Hold a 540 motor inside a closed float, and lead away its heat: 16 W, with no air flow. Datum: the float's middle plane x = 0, y aft, z up from the keel, in mm.

The motor's face is centred at y = 118.1, z = 38 and looks aft, 3° down. It has a 13 mm pilot and two M3 holes, level, 25 apart. A coupling runs aft from it to y = 155.

A cooled metal seat lies at z = 12. It is 30 across, centred at y = 131, with M3 threads at (±10, 137). These screws are driven from above.

A circuit board lies over the coupling, underside at z = 80, with M3 holes at x = ±16, y = 132 and 168. Loose cables above must not reach the coupling.

The motor weighs 190 g and reacts 0.11 N m. There is 50 mm of width. Damp air. 6,000 a year, two per boat.

Heat decides the material. One 2 mm aluminium sheet, 44 mm wide, can be motor plate, heat path and board carrier in one. If all 16 W entered at the shaft's height, 26 mm above the seat, the web would drop 16 x 0.026 / (138 x 88e-6) = 34 K. Much of it enters lower, which offsets the way through the foot.

The sheet is laser-cut and bent twice into a C. The web leans 3°, so that the motor sits square on it. The foot runs aft over the cooled seat. The shelf, its top at z = 74, runs aft to y = 175: it roofs the coupling against loose cables and carries the board.

The web has a 13.2 mm hole for the pilot and two of 3.4 mm. Four 4.2 mm holes in the shelf take pressed-in standoffs. Two of 6.5 mm, straight above the foot's screws, let the driver through.

The motor's torque and weight are small for this section.

CAD program (CadQuery, mm):

```python
"""Motor bracket. The web takes the pilot and the two M3 screws of a 540 motor; the shelf roofs the coupling, and carries the speed controller."""

import math
import cadquery as cq

CLEAR_D = 3.4
SHAFT_AT, SHAFT_DIP = (102, 195, 34), 3
MOTOR_FACE = -77
MOTOR_PILOT_D = 13
MOTOR_BOLTS = 25
PLATE, BEND_RADIUS = 2, 2  # aluminium brackets
BRACKET_WIDTH, BRACKET_FOOT_Z, BRACKET_TOP_Z, BRACKET_TOE_Y, BRACKET_SHELF_Y = 44, 12, 74, 143, 175
BRACKET_SCREW, DRIVER_HOLE = (10, 137), 6.5
CLINCH_HOLE = 4.2
ESC_Y = 150
ESC_HOLES = (32, 36)


def tan(degrees):
    return math.tan(math.radians(degrees))


def sin(degrees):
    return math.sin(math.radians(degrees))


def cos(degrees):
    return math.cos(math.radians(degrees))


def sides(points):
    """Each point and its twin to starboard."""
    return [(s * x, *rest) for s in (1, -1) for x, *rest in points]


PORT = (1, 0, 0)
SHAFT_PLANE = cq.Plane(origin=(0, *SHAFT_AT[1:]), xDir=PORT, normal=(0, cos(SHAFT_DIP), -sin(SHAFT_DIP)))


def web_point(along, z):
    """The y and z, at height z, of the web's face that crosses the shaft at this distance along it."""
    return SHAFT_AT[1] + along / cos(SHAFT_DIP) + (z - SHAFT_AT[2]) * tan(SHAFT_DIP), z


# The folded strip, seen from the side
bracket = (
    cq.Workplane("YZ")
    .polyline([
        (BRACKET_TOE_Y, BRACKET_FOOT_Z),
        (BRACKET_TOE_Y, BRACKET_FOOT_Z + PLATE),
        web_point(MOTOR_FACE + PLATE, BRACKET_FOOT_Z + PLATE),
        web_point(MOTOR_FACE + PLATE, BRACKET_TOP_Z - PLATE),
        (BRACKET_SHELF_Y, BRACKET_TOP_Z - PLATE),
        (BRACKET_SHELF_Y, BRACKET_TOP_Z),
        web_point(MOTOR_FACE, BRACKET_TOP_Z),
        web_point(MOTOR_FACE, BRACKET_FOOT_Z),
    ])
    .close()
    .extrude(BRACKET_WIDTH / 2, both=True)
)

# Bends: inside of the web, then outside
bracket = bracket.faces(">>Y[1]").edges("|X").fillet(BEND_RADIUS)
bracket = bracket.faces("<Y").edges("|X").fillet(BEND_RADIUS + PLATE)

# Motor pilot and screws, square to the web
web = cq.Workplane(SHAFT_PLANE).workplane(offset=MOTOR_FACE - 1)
bracket = bracket.cut(web.circle((MOTOR_PILOT_D + 0.2) / 2).extrude(PLATE + 2))
bracket = bracket.cut(
    web.pushPoints(sides([(MOTOR_BOLTS / 2, 0)])).circle(CLEAR_D / 2).extrude(PLATE + 2)
)

# Screws in the foot
foot = cq.Workplane("XY", origin=(0, 0, BRACKET_FOOT_Z))
bracket = bracket.cut(foot.pushPoints(sides([BRACKET_SCREW])).circle(CLEAR_D / 2).extrude(PLATE))

# Speed controller's clinch nuts, and the driver's way to the foot screws
shelf = cq.Workplane("XY", origin=(0, 0, BRACKET_TOP_Z - PLATE))
bracket = bracket.cut(
    shelf.pushPoints(sides([BRACKET_SCREW])).circle(DRIVER_HOLE / 2).extrude(PLATE)
)
bracket = bracket.cut(
    shelf.center(0, ESC_Y).rarray(*ESC_HOLES, 2, 2).circle(CLINCH_HOLE / 2).extrude(PLATE)
)

result = bracket
```
